- Seats the bearing on which a small robot arm swings. Heights run from the top of the fixed acrylic plate.
- Plate: 5 thick, with a 41.2 hole.
- Bearing 6805: 25 × 37 × 7, its upper face at 3. The outer ring stands still and reaches inward to 29.
- Above: a plate that turns with the arm, underside at 4.
- Below: a gear's hub, 28 across, rises through the hole to the inner ring. The gear itself, 57 across, turns 3 under the fixed plate.
- Load: about 6 N down and 1.2 N m of tilt from the outstretched arm.
- Motion: 210 degrees, slow. Dry rooms.
- Quantity: one per year.

Play in this seat would show many times over at the end of the arm, and acrylic can't hold a pressed bearing. So I turn the housing from 6061 aluminium and bore the seat 0.01 under the bearing.

A spigot 41 across drops into the plate and ends flush with its underside. The flange is 62 across and 3 thick, and spreads the tilting load over the acrylic. The bearing is pressed down to a 1 mm lip of 34 bore. The lip holds only the outer ring and leaves 3 mm round the gear's hub.

Only 1 mm is free above the flange, so no screw head may stand there. Three M3 threads in the flange, on a 53 circle, take screws from under the plate. Their 2.4 mm heads still clear the gear. The wall round the bearing is 2 mm.

The model, in build123d:

```python
"""Swivel housing. The flange lies on the top plate at z = 0; the bearing is pressed down to the lip."""

from math import cos, radians, sin
from build123d import *

LEAD_IN = 0.5
TOP_PLATE_T = 5
SWIVEL_BEARING_D = 37
SWIVEL_BEARING_W = 7
HOUSING_D, HOUSING_LIP_D, HOUSING_FLANGE_D, HOUSING_FLANGE_T, HOUSING_BOLT_R = 41, 34, 62, 3, 26.5
BEARING_PRESS = 0.01
BOTTOM = (Align.CENTER, Align.CENTER, Align.MIN)


def polar(radius, angle, centre=(0, 0)):
    return centre[0] + radius * cos(radians(angle)), centre[1] + radius * sin(radians(angle))


def outline(points, mode=Mode.ADD):
    """A polygon, whichever way round its corners are given."""
    area = sum(a[0] * b[1] - b[0] * a[1] for a, b in zip(points, points[1:] + points[:1]))
    Polygon(*(points if area > 0 else points[::-1]), align=None, mode=mode)


def pegs(points, diameter, z0, z1, mode=Mode.ADD):
    with Locations(*[(x, y, z0) for x, y in points]):
        Cylinder(diameter / 2, z1 - z0, align=BOTTOM, mode=mode)


def bores(points, diameter, z0, z1):
    pegs(points, diameter, z0, z1, Mode.SUBTRACT)


HOUSING_BOLTS = [polar(HOUSING_BOLT_R, 30 + 120 * k) for k in range(3)]
HOUSING_SEAT_Z = HOUSING_FLANGE_T - SWIVEL_BEARING_W

lip, seat, spigot, flange = (d / 2 for d in (HOUSING_LIP_D, SWIVEL_BEARING_D - BEARING_PRESS, HOUSING_D, HOUSING_FLANGE_D))
with BuildPart() as housing:
    with BuildSketch(Plane.XZ):
        outline([(lip, -TOP_PLATE_T), (spigot - LEAD_IN, -TOP_PLATE_T), (spigot, LEAD_IN - TOP_PLATE_T), (spigot, 0), (flange, 0), (flange, HOUSING_FLANGE_T),
                 (seat + LEAD_IN, HOUSING_FLANGE_T), (seat, HOUSING_FLANGE_T - LEAD_IN), (seat, HOUSING_SEAT_Z), (lip, HOUSING_SEAT_Z)])
    revolve(axis=Axis.Z)
    bores(HOUSING_BOLTS, 3, 0, HOUSING_FLANGE_T)  # M3

result = housing.part
```
